Design the cross member at the upper front of a sweeping robot's steel tower. It ties two side plates together and carries the lidar's shelf, a camera and the front shell. Depths are from the plates' front edges, heights from the underside of the lidar's shelf.

- The side plates are 3 mm mild steel, outer faces 450 mm apart, with straight front edges from -139 to +112 mm. From each edge a tab stands 4 mm forward, from -83 to -53 mm.
- Lidar's shelf: 58 mm wide, reaching 54 mm behind the edges. It has two M5 threads 18 mm each side of the middle, 30 mm back, and two 6.1 mm holes on the middle, 15 and 45 mm back. The lidar must return to its place after removal.
- The lidar's axis is 99 mm ahead. It weighs 0.65 kg, and a hand may press on it with 200 N.
- Shell: two M5 screws, 110 mm each side, at +27 mm.
- Camera arm: two M5 screws, 20 mm each side, at -89 mm.
- A data cable with its plug passes near the middle.
- 400 a year.

One piece of 5 mm S235, cut by laser and bent once, covers all of this. It stands against the plates' front edges. Tabs on the plates enter slots in the beam, which sets the tower's width before welding.

The main band is 462 mm long and 70 mm high, rising to 93 mm in the middle. Two ears rise from it to the shell's screws. At 5 mm the sheet takes M5 threads directly, for the shell's posts and the camera's arm.

In the middle a 72 mm wide flange turns rearward under the lidar's shelf. Two 6 mm dowels in reamed holes, 30 mm apart, bring the shelf back to within about 0.2 degrees, and screws come up from below through 5.5 mm holes. A 200 N hand on the lidar gives about 21 N m at the bend, or 71 MPa on 300 mm3.

Below the flange a 30 mm hole takes a grommet and lets the plug through.

The model, in build123d:

```python
"""Front beam. x runs rearward, and the plates' front edges are at 293; z runs up, and the underside of the lidar's shelf is at 833."""

from math import radians, sin, tan
from build123d import *

X, Y, Z = Vector(1, 0, 0), Vector(0, 1, 0), Vector(0, 0, 1)
SIDES = (-1, 1)  # left, right
CLEAR = {3: 3.4, 4: 4.5, 5: 5.5, 6: 6.6, 8: 9}  # clearance holes, ISO 273 medium


def tand(a):
    return tan(radians(a))


def sind(a):
    return sin(radians(a))


def shape(points):
    """A flat face through corners (u, v), or (u, v, radius) where the corner is round."""
    corners, ends, edges = [Vector(*p[:2]) for p in points], [], []
    for k, (p, given) in enumerate(zip(corners, points)):
        a, b = (corners[k - 1] - p).normalized(), (corners[(k + 1) % len(points)] - p).normalized()
        r, angle = given[2] if len(given) > 2 else 0, a.get_angle(b) / 2
        ends.append((p + a * (r / tand(angle)), p + b * (r / tand(angle))) if r > 0 else (p, p))
        if r > 0:
            edges.append(Edge.make_three_point_arc(ends[-1][0], p + (a + b).normalized() * (r / sind(angle) - r), ends[-1][1]))
    edges += [Edge.make_line(a[1], b[0]) for a, b in zip(ends, ends[1:] + ends[:1]) if (a[1] - b[0]).length > 1e-6]
    face = Face(Wire(edges))
    return face if face.normal_at().Z > 0 else -face


def disc(d, at=(0, 0)):
    return Face(Wire.make_circle(d / 2, Plane((*at, 0))))


def both(points):
    """Half an outline with its mirror image about the second axis."""
    return [*points, *((-p[0], *p[1:]) for p in points[::-1])]


def either(v):
    return -v, v


def bent(line, t, r=None):
    """The section of a bent sheet: one face runs along line, the metal lies to its left, and r is the inside radius."""
    points, r = [Vector(p) for p in line], r or t
    ways = [(b - a).normalized() for a, b in zip(points, points[1:])]
    near, far = [], []
    for p, a, b in zip(points, ways[:1] + ways, ways + ways[-1:]):
        turn = a.cross(b).Z
        q = p + Vector(-a.Y - b.Y, a.X + b.X) * (t / (1 + a.dot(b)))
        near.append((p.X, p.Y, 0 if abs(turn) < 1e-9 else r + t * (turn > 0)))
        far.append((q.X, q.Y, 0 if abs(turn) < 1e-9 else r + t * (turn < 0)))
    return shape(near + far[::-1])


def oblong(w, h, r, at=(0, 0)):
    return shape([(at[0] + i * w / 2, at[1] + j * h / 2, r) for i, j in ((-1, -1), (1, -1), (1, 1), (-1, 1))])


def laid(face, axis, a):
    """A face drawn in (y, z), (x, z) or (x, y), laid square to X, Y or Z at a."""
    return (Plane.YZ.offset(a) if axis == X else Plane.XZ.offset(-a) if axis == Y else Plane.XY.offset(a)) * face


def pad(face, axis, a, b, mode=Mode.ADD):
    """Extrudes one sketch or several along an axis from a to b, in the part that is being built."""
    extrude([laid(f, axis, a) for f in (face if isinstance(face, list) else [face])], b - a, dir=axis, mode=mode)


def pocket(face, axis, a, b):
    pad(face, axis, a, b, Mode.SUBTRACT)


def holes(places, d, axis, a, b):
    """Holes along an axis. One of a screw's own diameter is tapped."""
    pocket([disc(d, p) for p in places], axis, a, b)


def mortise(u0, u1, v0, v1, t):
    """The slot for a tab in a sheet t thick: 0.2 of play, and no narrower than the laser cuts."""
    return oblong(*(max(abs(b - a) + 0.2, 0.72 * t) for a, b in ((u0, u1), (v0, v1))), 0, ((u0 + u1) / 2, (v0 + v1) / 2))


def flange(a, b, out, up, t, height):
    """A square bend from the edge a to b of the face that becomes its inside. The sheet runs out there, and turns up to height."""
    a, b = Vector(a), Vector(b)
    section = bent([(-0.5, -t), (2 * t, -t), (2 * t, height)], t)
    extrude(Plane(a, x_dir=out, z_dir=out.cross(up)) * section, (b - a).length, dir=(b - a).normalized())


NOTCH_SCREWS = (110, 860)
LIDAR_Z = 838
FRONT_EYE_Z = 730
FRAME_Y = (222, 225)
GLAND_D = 30
BEAM = 5
FRONT_BEAM_X = 293
SHELF_BOLTS, SHELF_DOWELS = [(323, y) for y in either(18)], [(x, 0) for x in (308, 338)]
BEAM_BOLTS = [(y, FRONT_EYE_Z + 14) for y in either(20)]
FRONT_TAB = (750, 780)
BEAM_GLAND_Z = 785


def frame_mortises(a, b):
    """A beam's two slots for the frames' tabs, drawn across the robot."""
    return [mortise(s * FRAME_Y[0], s * FRAME_Y[1], a, b, BEAM) for s in SIDES]


x, (y, z) = FRONT_BEAM_X, NOTCH_SCREWS
edge = LIDAR_Z - 3 * BEAM
with BuildPart() as beam:
    pad(shape(both([(FRAME_Y[1] + 6, 730, 4), (FRAME_Y[1] + 6, 800, 4), (y + 22, 800, 10), (y + 14, z + 14, 8), (y - 14, z + 14, 8), (y - 22, edge, 6)])), X, x - BEAM, x)
    flange((x, -36, edge), (x, 36, edge), Z, X, BEAM, 54)
    holes([(u, z) for u in either(y)] + BEAM_BOLTS, 5, X, x - BEAM, x)
    holes(SHELF_BOLTS, CLEAR[5], Z, edge, LIDAR_Z)
    holes(SHELF_DOWELS, 6, Z, edge, LIDAR_Z)  # reamed
    pocket(frame_mortises(*FRONT_TAB), X, x - BEAM, x)
    holes([(0, BEAM_GLAND_Z)], GLAND_D, X, x - BEAM, x)

result = beam.part
```
